A bogie carries the middle and front wheels on one side of a robot car. Two of these plates, 19 mm apart, clamp its two gear motors and turn on one M3 screw.

Datum: that pivot; y forward, z up, in mm.

- Axles at (-49, -18.5) and (72, -18.5). The rear motor rises forward at 65°, the front one rearward at 40°.
- Each motor: 22.5 wide; screw holes 20.5 from the axle, 17.5 apart; 4 mm boss at 12; strap 10 wide from 28 to 52, its lug standing 1.6 proud. A 10 mm wheel hub passes at each axle.
- A fixed bar, 3 thick, from 17 to 37 above the pivot and centred 3 ahead, must stop the swing at 25° nose down and 35° nose up.
- Two fixed arms, 22 and 24 mm wide at the pivot, come down to the screw, each 0.2 mm outboard of a plate. The inner one passes between the motors; screw heads and cable ties must stay clear of both.
- Each motor's two 1.2 mm leads need holding.
- 30 N by hand at the front axle, against the stop.
- The same piece serves both plates and both sides: 1,200 a year. Dry rooms.

With 1,200 flat, identical pieces a year and no tooling to pay for, I cut them by laser from 3 mm MDF.

Two 30 mm wide legs follow the motors, each with a 12 mm hub hole, a 7 mm boss hole, two 3.4 mm screw holes and a 25 x 12 mm strap window. A web joins them and carries the pivot in a 3.2 mm hole, so the plate turns freely on the screw.

The fixed bar stands in a notch open at the top. Its front flank leans 35° forward and its rear flank 25° back, so each comes flat on the bar at its end of the swing. The notch's lowest point is 9 mm above the pivot and the web's lower edge 12 mm below, which leaves 21 mm of depth.

A 30 N push, 74 mm from the pivot, meets the bar 27 mm above it with about 80 N. The pivot hole then bears at most about 80 + 30 = 110 N on 3 x 3 mm, 12 MPa.

Pairs of 3 mm square eyes beside each leg take a cable tie for the leads.

The model, in OpenSCAD:

```openscad
// Bogie plate, drawn flat about the pivot: x forward, y up.
//
// The constants give places on the car: Y forward from the deck's middle, Z up from the ground.

$fn = 96;

SHEET = 3;
M3_HOLE = 3.4;  // ISO 273 medium
WHEEL_D = 67;
AXLE_Z = WHEEL_D / 2;
MIDDLE_Y = -4;
FRONT_Y = 117;
MIDDLE_ANGLE = 65;  // a fixed arm stands between these two motors
FRONT_ANGLE = 140;
LEGS = [[MIDDLE_Y, MIDDLE_ANGLE], [FRONT_Y, FRONT_ANGLE]];
PIVOT_Y = 45;
PIVOT_Z = 52;
PIVOT = [PIVOT_Y, PIVOT_Z];
PIVOT_BORE = 3.2;
NOSE_DOWN = 25;  // the bogie's swing; on the ground, the car's weight on the pivot brings it back from both ends
NOSE_UP = 35;
LEG_W = 30;
FOOT_W = 24;
FOOT_END = 14;
FOOT_R = 4;
FOOT_STEP = [12, 16];
HUB_HOLE = 12;
BOSS_HOLE = 7;
STRAP_WINDOW = [25, 12];
STRAP_WINDOW_AT = 40.5;
BOGIE_LEG = 58;
BOGIE_BELLY = 12;  // the belly lies so far under the pivot
BOGIE_R = 4;
STOP_AHEAD = 3;  // the stop bar's middle, from the pivot
STOP_ABOVE = 27;
NOTCH_FLOOR = 14;  // height of each notch corner above the pivot when its flank lies on the bar
NOTCH_R = 3;  // corner radius
MOUNT_X = 20.5;
MOUNT_PITCH = 17.5;
MODULE = 0.5;
STAGES = [[12, 36], [16, 32], [12, 36]];
PIN_X = MODULE * (STAGES[0][0] + STAGES[0][1]) / 2;
BOGIE_TIE_AT = [28, 48];  // up each leg and under it, where the arms never pass
BOGIE_TIE_UNDER = 19;
REACH = 200;  // beyond the plate on every side
eps = 0.01;

function polar(radius, angle) = radius * [cos(angle), sin(angle)];

// Where a line through the point, at that angle, reaches that height.
function rise(point, angle, height) = [point.x + (height - point.y) / tan(angle), height];

// A direction seen from the side: 0 is up that leg, and 90 toward its underside.
function leg_heading(place, turn) =
    let (angle = LEGS[place][1]) angle < 90 ? angle - turn : angle + turn;

// A point seen from the side: so far up that leg from its axle, and so far toward its underside.
function on_leg(place, along, under) =
    [LEGS[place][0], AXLE_Z] + polar(along, leg_heading(place, 0)) + polar(under, leg_heading(place, 90));

// A point turned about the pivot.
function swung(point, swing) = polar(point.x, swing) + polar(point.y, swing + 90);

// Two square eyes for a cable tie, on either side of a web along x.
module tie_eyes(web) {
    for (side = [-1, 1])
        translate([0, side * (web + SHEET) / 2])
            square(SHEET, center = true);
}

// A leg along x from its axle.
module leg(length) {
    hull() {
        for (side = [-1, 1])
            translate([FOOT_R - FOOT_END, side * (FOOT_W / 2 - FOOT_R)])
                circle(FOOT_R);
        translate([0, -FOOT_W / 2])
            square([FOOT_STEP[1], FOOT_W]);
    }
    polygon([
        [FOOT_STEP[0], -FOOT_W / 2], [FOOT_STEP[1], -LEG_W / 2], [length, -LEG_W / 2],
        [length, LEG_W / 2], [FOOT_STEP[1], LEG_W / 2], [FOOT_STEP[0], FOOT_W / 2]
    ]);
}

// The openings in a leg for a TT gear motor and its wheel's hub.
module leg_openings() {
    circle(d = HUB_HOLE);
    translate([PIN_X, 0])
        circle(d = BOSS_HOLE);
    for (side = [-1, 1])
        translate([MOUNT_X, side * MOUNT_PITCH / 2])
            circle(d = M3_HOLE);
    translate([STRAP_WINDOW_AT, 0])
        square(STRAP_WINDOW, center = true);
}

// The notch in which the stop bar stands, about the pivot: each flank comes flat on the bar at one end of the swing.
module stop_notch() {
    ahead = STOP_AHEAD + SHEET / 2;
    behind = STOP_AHEAD - SHEET / 2;
    offset(r = NOTCH_R) offset(delta = -NOTCH_R)
        polygon([
            swung([ahead, NOTCH_FLOOR], -NOSE_UP),
            swung([ahead, BOGIE_LEG], -NOSE_UP),
            swung([behind, BOGIE_LEG], NOSE_DOWN),
            swung([behind, NOTCH_FLOOR], NOSE_DOWN)
        ]);
}

module at_leg(place) {
    translate(on_leg(place, 0, 0) - PIVOT)
        rotate(LEGS[place][1])
            children();
}

// Two legs, and between them a web that carries the pivot
places = [0, 1];
ears = [for (place = places) on_leg(place, BOGIE_LEG, -LEG_W / 2) - PIVOT];
belly = [for (place = places) rise(on_leg(place, 0, HUB_HOLE) - PIVOT, LEGS[place][1], -BOGIE_BELLY)];

module blank() {
    difference() {
        union() {
            polygon([belly[0], belly[1], ears[1], ears[0]]);
            for (place = places)
                at_leg(place) leg(BOGIE_LEG);
        }
        stop_notch();
    }
}

// Only the corners above the stop bar are rounded.
module outline() {
    offset(r = BOGIE_R) offset(delta = -BOGIE_R)
        blank();
    intersection() {
        blank();
        translate([-REACH, STOP_ABOVE - 2 * REACH])
            square(2 * REACH);
    }
}

linear_extrude(SHEET)
    difference() {
        outline();
        for (place = places) {
            at_leg(place) leg_openings();
            translate(on_leg(place, BOGIE_TIE_AT[place], BOGIE_TIE_UNDER) - PIVOT)
                rotate(leg_heading(place, 90))
                    tie_eyes(SHEET);
        }
        circle(d = PIVOT_BORE);
    }
```
